Design the housing that collects the air from a small suction fan and carries its motor. Origin on the fan's axis, z up from the flat plate it stands on, mm.

- Impeller: R34, turning anticlockwise from above at 18,000 rpm; highest point z=7.8, but only z=6.2 between R7 and R17.
- Plate: a foam seal leaves the rim at z=1. The air leaves down through an opening x −16 to 2, y 44.5 to 54.5.
- Fixing: four bosses for 2.9 mm tapping screws, 6 across at the plate, tops at z=3, at (38.1,−25.5), (26.5,40.4), (−33.4,25.9), (−23.9,−37.9).
- Motor, above: 35.8 across, 110 g, face at z=10.5, boss 13, M3 threads at (0,±12.5). Four cooling slots, 7.2x1.8, lie tangentially at R10, at 45° to the axes; air is drawn down through them.
- A circuit board rests on it at z=25, 2.9 mm tapping screws (22,−25.5) and (33.5,10).

The motor runs warm, in air up to 40 °C. We build 50,000 a year.

The housing turns the air's speed into pressure, so its chamber is a spiral made of two half circles. The gap round the impeller opens from about 2 mm to nearly 9 mm in the direction of turning, and then leads into the outlet. Such a shape, with bosses on its roof, is best moulded. It is ABS with walls of 1.8 mm, open at the rim and drafted upward, so no slides are needed.

The motor stands on a 2 mm seat with a hole for its boss, two screw holes and four slots 0.7 mm larger all round than its own, so that small errors don't choke the cooling air. A collar 10 mm high steadies the can. The seat's underside stays 0.7 mm clear of the impeller. The heads of the motor's screws hang below the seat, over the impeller's lower ring. They must be M3 button heads, 1.65 mm high, which clear it by 0.65 mm; pan heads, 2.4 mm high, would touch it.

Four lugs end in cups that drop over the plate's bosses, and these centre the housing before the screws are driven. Two posts carry the circuit board, which saves a bracket.

The model, in build123d:

```python
"""Fan housing. Here z counts from 27 mm below the plate's top: take off 27 for the brief's z."""

import functools
import math
from build123d import *

FOOT = 18.5
WALL = 1.8
DRAFT = 1
PILOT = 2.3
CLEAR = 3.2
BOSS = 6.2
FLOOR = FOOT + WALL
CUP_D, CUP_SEAT = 9.6, 30  # cups that sit over the plate's bosses
PLATE = 27  # top of the plate that the housing stands on
GASKET_T = 1.5
SQUEEZE = 0.5
FAN_LUGS, LUG_OUT = (-35, 55, 141, 236), 6  # angles of the fan's screws, and how far they stand from its chamber
VOLUTE_R, VOLUTE_STEP, VOLUTE_TURN = 39.5, 1.75, 110  # two half circles that widen toward the outlet
OUTLET_X = -7
OUTLET_W = 20
OUTLET_Y1 = 55.5
FAN_TOP, FAN_SEAT, COLLAR_H = 37.5, 2, 10
FAN_D = 35.8
FAN_BOSS = 13
FAN_HOLES = 12.5
BOARD_Z = 52
BOARD_SCREWS = [(22, -25.5), (33.5, 10), (115, -12), (115, 13)]  # the first two on this housing, the others on the plate
BASE = (Align.CENTER, Align.CENTER, Align.MIN)


def lean(height, angle=DRAFT):
    return abs(height) * math.tan(math.radians(angle))


def polar(r, angle):
    return r * math.cos(math.radians(angle)), r * math.sin(math.radians(angle))


def drafted(outline, z0, z1, angle=DRAFT):
    """The outline at z0, drawn to z1 and narrowing on the way."""
    with BuildPart() as prism:
        for face in (Pos(0, 0, z0) * outline).faces():
            extrude(face if face.normal_at().Z * (z1 - z0) > 0 else -face, abs(z1 - z0), taper=angle)
    return prism.part


def pegs(points, d, z0, z1, angle=DRAFT):
    """A round peg at each point, d across at z0 and narrowing toward z1."""
    with BuildPart() as row:
        with Locations(*[Location((x, y, z0), (0 if z1 > z0 else 180, 0, 0)) for x, y in points]):
            if angle:
                Cone(d / 2, d / 2 - lean(z1 - z0, angle), abs(z1 - z0), align=BASE)
            else:
                Cylinder(d / 2, abs(z1 - z0), align=BASE)
    return row.part


def oblong(x0, x1, y0, y1, r=0):
    with BuildSketch() as outline:
        with Locations(((x0 + x1) / 2, (y0 + y1) / 2)):
            RectangleRounded(x1 - x0, y1 - y0, r) if r else Rectangle(x1 - x0, y1 - y0)
    return outline.sketch


def corner(outline, x, y):
    return outline.vertices().sort_by_distance((x, y, 0))[0]


def cups(points, z0):
    """Outside and hollow of the cups that locate the housing on the plate's bosses and take its screws."""
    return pegs(points, CUP_D, z0, CUP_SEAT + WALL), pegs(points, BOSS + 0.3 - 2 * lean(z0 - FLOOR), z0, CUP_SEAT) + pegs(points, CLEAR, CUP_SEAT, CUP_SEAT + WALL, 0)


def on_volute(angle, out):
    """The place that stands so far outside the fan's chamber."""
    half = -1 if 0 < angle - VOLUTE_TURN < 180 else 1
    return tuple(Vector(polar(half * VOLUTE_STEP, VOLUTE_TURN)) + Vector(polar(VOLUTE_R + half * VOLUTE_STEP + out, angle)))[:2]


FAN_SCREWS = [on_volute(angle, LUG_OUT) for angle in FAN_LUGS]
CASE_DRAFT = 0.7


def volute(grow=0):
    """Plan of the fan's chamber and its outlet."""
    x0, x1 = OUTLET_X - OUTLET_W / 2, OUTLET_X + OUTLET_W / 2
    with BuildSketch() as outline:
        with BuildLine():
            for start in (VOLUTE_TURN - 180, VOLUTE_TURN):
                half = -1 if start == VOLUTE_TURN else 1
                CenterArc(polar(half * VOLUTE_STEP, VOLUTE_TURN), VOLUTE_R + half * VOLUTE_STEP, start, 180)
            Line(polar(VOLUTE_R - 2 * VOLUTE_STEP, VOLUTE_TURN), polar(VOLUTE_R + 2 * VOLUTE_STEP, VOLUTE_TURN))
        make_face()
        add(oblong(x0, x1, 0, OUTLET_Y1, 2))
        fillet([corner(outline, x0, VOLUTE_R - 8), corner(outline, x1, VOLUTE_R + 3)], 3.2)
        if grow:
            offset(amount=grow)
    return outline.sketch


FAN_RIM = PLATE + GASKET_T - SQUEEZE
FAN_FACE_SCREWS = [(0, FAN_HOLES), (0, -FAN_HOLES)]


def motor_vents(d, grow=0):
    """The four cooling slots of a can motor"""
    with BuildSketch() as slots:
        with PolarLocations(0.28 * d, 4, 45):
            SlotOverall(0.2 * d + 2 * grow, 1.8 + 2 * grow, rotation=90)
    return slots.sketch


@functools.cache
def make_fan_housing():
    outside, hollow = cups(FAN_SCREWS, FAN_RIM)
    seat = FAN_TOP - FAN_SEAT
    with BuildPart() as housing:
        add(drafted(volute(WALL), FAN_RIM, FAN_TOP))
        fillet(housing.edges().group_by(Axis.Z)[-1], 2.5)
        add(outside)
        with Locations(*[Location((*at, 0), angle) for at, angle in zip(FAN_SCREWS, FAN_LUGS)]):
            add(drafted(oblong(-LUG_OUT + 0.5, 0, -3.4, 3.4), FAN_RIM, CUP_SEAT + WALL))
        add(hollow, mode=Mode.SUBTRACT)
        add(drafted(volute(), FAN_RIM, FAN_TOP - WALL), mode=Mode.SUBTRACT)
        add(pegs([(0, 0)], FAN_D, FAN_TOP - WALL, seat, 0))
        add(pegs([(0, 0)], FAN_D + 3.6, FAN_TOP, FAN_TOP + COLLAR_H))
        add(pegs([(0, 0)], FAN_D + 0.6, FAN_TOP + COLLAR_H, FAN_TOP), mode=Mode.SUBTRACT)
        add(pegs([(0, 0)], FAN_BOSS + 0.1, seat, FAN_TOP, 0), mode=Mode.SUBTRACT)
        extrude(Pos(0, 0, seat) * motor_vents(FAN_D, 0.7), FAN_SEAT, mode=Mode.SUBTRACT)
        add(pegs(FAN_FACE_SCREWS, 3.4, seat, FAN_TOP, 0), mode=Mode.SUBTRACT)
        add(pegs(BOARD_SCREWS[:2], BOSS + 0.2, FAN_TOP, BOARD_Z, CASE_DRAFT))
        add(pegs(BOARD_SCREWS[:2], PILOT + 0.15, BOARD_Z, FAN_TOP + 0.5, 0.5), mode=Mode.SUBTRACT)
    return housing.part


result = make_fan_housing()
```
